Each leg of a motion platform hinges at its foot on an upright eye, and this piece joins the leg to that eye. From the hinge pin's axis as datum, the eye has a 16 mm radius, is 25 mm wide over its bushes and stands on a 40 mm round flange 23 mm below; the pin is 18 mm thick for 33.9 mm from its head, then 14 mm, with a 1 mm fillet at the step that runs out on the shoulder at 15 mm diameter, and with head and nut 42.3 mm apart; and the leg's flat end lies 47 mm above, with a central bore 20 mm wide and 4 mm deep and four M6 screws, spaced 30 mm across the pin and 26 mm along it, that reach 12.4 mm past the face. The piece leans up to 50° each way and takes 4.5 kN of push or pull, indoors; we need 240 a year.

The fork has to pass 4.5 kN from a flat face into a pin without pinching the eye. I mill it from C45 flat bar and nickel plate it. Both ears are reamed in one set-up before the slot parts them, so the bores line up.

The slot is 25.2 mm wide, 0.2 mm more than the bushes, and its mouth is chamfered to lead the eye in. That leaves ears of 8.4 mm in the 42 mm width. One is bored 18 mm and the other 14 mm, so the nut clamps a single ear against the pin's shoulder. If the 14 mm bore's inner edge were sharp, it would ride on the pin's fillet and hold the shoulder 1 − √(1² − 0.5²) = 0.13 mm off the ear. So that edge has a 0.6 mm chamfer, which is 15.2 mm wide at its mouth and clears the fillet's 15 mm. A countersink cuts it through the 18 mm bore once the slot is milled. At the larger bore there is at least 9 mm of metal each side: 2,250 N / (2 × 9 × 8.4) = 15 MPa.

The ear tips have an 18 mm radius about the pin, so they keep 5 mm off the flange at any lean. The slot ends 22 mm above the pin, 6 mm clear of the eye. A 3 mm high spigot centres the fork, and the tapped holes stop 8 mm short of the slot.

The model, in CadQuery:

```python
"""Lower fork."""

import math
import cadquery as cq

PITCH = {3: 0.5, 4: 0.7, 5: 0.8, 6: 1, 8: 1.25, 10: 1.5, 16: 2}  # ISO metric coarse
CORE = {3: 2.5, 4: 3.3, 5: 4.2, 6: 5, 8: 6.8, 10: 8.5}  # tap drills
LEAD_IN = 0.5
PILOT_PLAY = 0.04
PIN_D = 18
PIN_THREAD = 14
FORK_W, FORK_SLOT, FORK_THROAT = 42, 25.2, 22
FORK_LEAD = 1.5  # leads the eye in between the ears
STEP_LEAD = 0.6  # the chamfer that clears the fillet at the pin's step
LOWER_FORK_L, LOWER_FORK_H, LOWER_EAR_R = 50, 47, 18
FORK_PILOT, FORK_PILOT_H, FORK_SCREWS, FORK_THREAD = 20, 3, (30, 26), 14


def polar(radius, angle):
    return radius * math.cos(math.radians(angle)), radius * math.sin(math.radians(angle))


def tapped(places, size, depth):
    """A blind thread, drilled three pitches deeper."""
    return places.cboreHole(CORE[size], size, depth, depth + 3 * PITCH[size])


def led_in(place, diameter, depth, lead=LEAD_IN):
    """A fitted hole with a chamfer at its mouth."""
    return place.cskHole(diameter, diameter + 2 * lead, 90, depth)


EAR_TANGENT = polar(LOWER_EAR_R, math.degrees(math.atan2(FORK_THROAT, LOWER_FORK_L / 2) - math.acos(LOWER_EAR_R / math.hypot(LOWER_FORK_L / 2, FORK_THROAT))))


def lower_fork_side(top):
    half, (x, z) = LOWER_FORK_L / 2, EAR_TANGENT
    return (
        cq.Workplane("XZ")
        .polyline([(x, z), (half, FORK_THROAT), (half, top), (-half, top), (-half, FORK_THROAT), (-x, z)])
        .threePointArc((0, -LOWER_EAR_R), (x, z))
        .close()
    )


def slot(tip):
    """The slot between the fork's ears, with the lead-in at their tips, which are at this height."""
    half = FORK_SLOT / 2
    return (
        cq.Workplane("YZ")
        .polyline([
            (half + FORK_LEAD, tip), (half, tip + FORK_LEAD), (half, FORK_THROAT),
            (-half, FORK_THROAT), (-half, tip + FORK_LEAD), (-half - FORK_LEAD, tip),
        ])
        .close()
        .extrude(LOWER_FORK_L, both=True)
    )


pilot = (
    cq.Workplane("XY", origin=(0, 0, LOWER_FORK_H))
    .circle((FORK_PILOT - PILOT_PLAY) / 2)
    .extrude(FORK_PILOT_H)
    .faces(">Z")
    .edges()
    .chamfer(LEAD_IN)
)

HEAD_EAR = cq.Workplane("ZX", origin=(0, FORK_W / 2, 0))
NUT_EAR = cq.Workplane("XZ", origin=(0, -FORK_W / 2, 0))
NUT_EAR_INSIDE = cq.Workplane("ZX", origin=(0, -FORK_SLOT / 2, 0))
TOP = cq.Workplane("XY", origin=(0, 0, LOWER_FORK_H))

fork = lower_fork_side(LOWER_FORK_H).extrude(FORK_W / 2, both=True)
fork = fork.cut(slot(-LOWER_EAR_R)).union(pilot)
fork = led_in(fork.copyWorkplane(HEAD_EAR).pushPoints([(0, 0)]), PIN_D, FORK_W / 2)
fork = led_in(fork.copyWorkplane(NUT_EAR).pushPoints([(0, 0)]), PIN_THREAD, FORK_W / 2)
# the same bore's inner edge, where the pin's shoulder seats
fork = led_in(fork.copyWorkplane(NUT_EAR_INSIDE).pushPoints([(0, 0)]), PIN_THREAD, (FORK_W - FORK_SLOT) / 2, STEP_LEAD)
fork = tapped(fork.copyWorkplane(TOP).rarray(*FORK_SCREWS, 2, 2), 6, FORK_THREAD)

result = fork
```
